Fitters change the robot's battery through an opening in its top cover. Please design the lid for it, 200 a year.

The opening is 394 wide and 315 long with 9 mm corners, in 1.5 mm sheet; its middle is the datum. The lid must lie flush with the sheet. Two friction hinges of 1.2 N m each lie on top along the rear edge, and take M4 screws at x ±109.5 and ±134.5, y 144.5. Two slam latches, made for 1.5 mm sheet, have bodies of 21.8 × 37.8 for holes of 22 × 38 and sit at x ±111, y −115. They catch under a ledge that also carries the lid's front edge.

A 0.27 kg wrench is clipped on top, its centre of mass about 110 mm from the hinge line. The lid should stay open wherever it is left. Rain and spray fall on it; the bay below has drain holes, and the battery and all other electrics in it are sealed to IP65 or better.

Flush in a 1.5 mm cover means a flat plate of the same 1.5 mm, which the latches want as well. I cut it from 5052 by laser, 392 × 313 mm with 8 mm corners, so the gap is 1 mm on every side. It has no seal: the water that it lets through runs out of the bay's drain holes.

Weight decides whether it stays open. The sheet is 0.49 kg with its middle 157 mm from the hinge line, 0.76 N m; wrench and latches bring it to about 1.1. The hinges hold 2.4 together, so it stops at any angle.

With the ledge under the front edge and the hinges at the rear, I fold no rim, and nothing stands in the battery's way. Two rectangular holes take the latches and four round ones the hinge screws. Edges are broken 0.3 mm, because people grip them, and the plate is powder-coated.

CAD program (OpenSCAD, mm):

```openscad
// Hatch. The origin is the opening's middle, with the lid's top at z = 0; HINGE_Y, LATCH_Y and HATCH_Y count from the robot's middle, 191 mm behind it.

$fn = 96;

CLEAR_4 = 4.5;  // clearance hole
EDGE_BREAK = 0.3;  // on sheets too large to tumble, which are brushed in the flat
COVER_T = 1.5;
HINGE_X = 122;
HINGE_Y = -34;
HINGE_PITCH = 25;
HATCH_W = 392;
HATCH_L = 313;
HATCH_R = 8;
HATCH_GAP = 1;
HATCH_Y = HINGE_Y - (HATCH_GAP + HATCH_L) / 2;
LATCH_X = 111;
LATCH_Y = -306;
LATCH_CUT = [22, 38];
LATCH_R = 1;
BOTH = [-1, 1];
eps = 0.01;

function grid(dx, dy, centre = [0, 0]) =
    [for (i = BOTH, j = BOTH) [centre[0] + i * dx / 2, centre[1] + j * dy / 2]];

// Hull of a corner post, the child, set at the corner centres of a rounded rectangle.
module rounded(size, radius) {
    hull()
        for (p = grid(size[0] - 2 * radius, size[1] - 2 * radius))
            translate(p) children();
}

module sheet() {
    rounded([HATCH_W, HATCH_L], HATCH_R) {
        union() {
            translate([0, 0, -COVER_T])
                cylinder(h = COVER_T, r = HATCH_R - EDGE_BREAK);
            translate([0, 0, -COVER_T + EDGE_BREAK])
                cylinder(h = COVER_T - 2 * EDGE_BREAK, r = HATCH_R);
        }
    }
}

// The flare that breaks the latch opening's edge on the top face.
module latch_edge() {
    rounded(LATCH_CUT, LATCH_R)
        translate([0, 0, -EDGE_BREAK - eps])
            cylinder(h = EDGE_BREAK + 2 * eps, r1 = LATCH_R - eps, r2 = LATCH_R + EDGE_BREAK + eps);
}

module latch_cut() {
    rounded(LATCH_CUT, LATCH_R)
        translate([0, 0, -COVER_T - eps])
            cylinder(h = COVER_T + 2 * eps, r = LATCH_R);
    latch_edge();
    translate([0, 0, -COVER_T]) mirror([0, 0, 1]) latch_edge();
}

// The screws of the hinge leaves on the hatch.
module hinge_screws() {
    for (s = BOTH, i = BOTH)
        translate([s * HINGE_X + i * HINGE_PITCH / 2, HINGE_Y - HINGE_PITCH / 2 - HATCH_Y, -COVER_T - eps])
            cylinder(h = COVER_T + 2 * eps, d = CLEAR_4);
}

difference() {
    sheet();
    for (s = BOTH)
        translate([s * LATCH_X, LATCH_Y - HATCH_Y, 0]) latch_cut();
    hinge_screws();
}
```
